A serving robot has an open slot round its base for a scanner. The main cable bundle has to cross that slot from the lower deck to the floor of the upper body.

- Deck and floor are level plates, 32 mm apart. Each has a 32 mm hole for the bundle, on the same vertical axis.
- A thin plastic shell lies on the deck, and another under the floor. Both have a 41 mm hole on that axis.
- Four spacers carry the upper body and set the gap; this part must not take their load.
- Spilled drinks can run into the slot. None may follow the cables down into the base.
- Guests and cleaners can reach in, so the bundle must be covered all round.
- Yearly need: 30.

This is a sleeve and a dam, not a pillar. I cut it from 40 x 2 mm aluminium tube. The outside passes the shells' 41 mm holes with half a millimetre all round, and the 36 mm bore stands clear of the 32 mm cable hole.

It is 31 mm long, within 0.3 mm either way, so that the four spacers touch first and the tube stays unloaded. A gap of 0.2 mm would be too small for that: a saw cut can come out 0.3 mm long, and the sealant under the tube lifts it further, so the tube could take the spacers' load. The 1 mm gap leaves at least 0.7 mm for the sealant, and the top still ends inside the upper shell's 3 mm thick wall, so the cables stay covered. The lower end is bedded in sealant on the deck, so that liquid in the slot flows round it and not down the hole.

A saw cut at each end is all the shaping it needs. The ends are tumbled so that they can't nick a cable, and the tube is anodised against sticky spills.

CAD program (FreeCAD, mm):

```python
"""Cable conduit."""

import FreeCAD as App
import Part
from FreeCAD import Vector

WALL = 3  # vacuum-formed shells
BASE_Z1 = 190
HEM_Z0 = 216
DECK_TOP = BASE_Z1 - WALL
CONDUIT = (40, 2)
FLOOR_Z = HEM_Z0 + WALL
SPACER_LENGTH = FLOOR_Z - DECK_TOP
CONDUIT_LENGTH = SPACER_LENGTH - 1  # room for the saw's error and the sealant, so that the spacers touch first
outer = CONDUIT[0]
inner = CONDUIT[0] - 2 * CONDUIT[1]
height = CONDUIT_LENGTH

piece = Part.makeCylinder(outer / 2, height)
piece = piece.cut(Part.makeCylinder(inner / 2, height + 2, Vector(0, 0, -1)))

result = piece
Part.show(result)
```
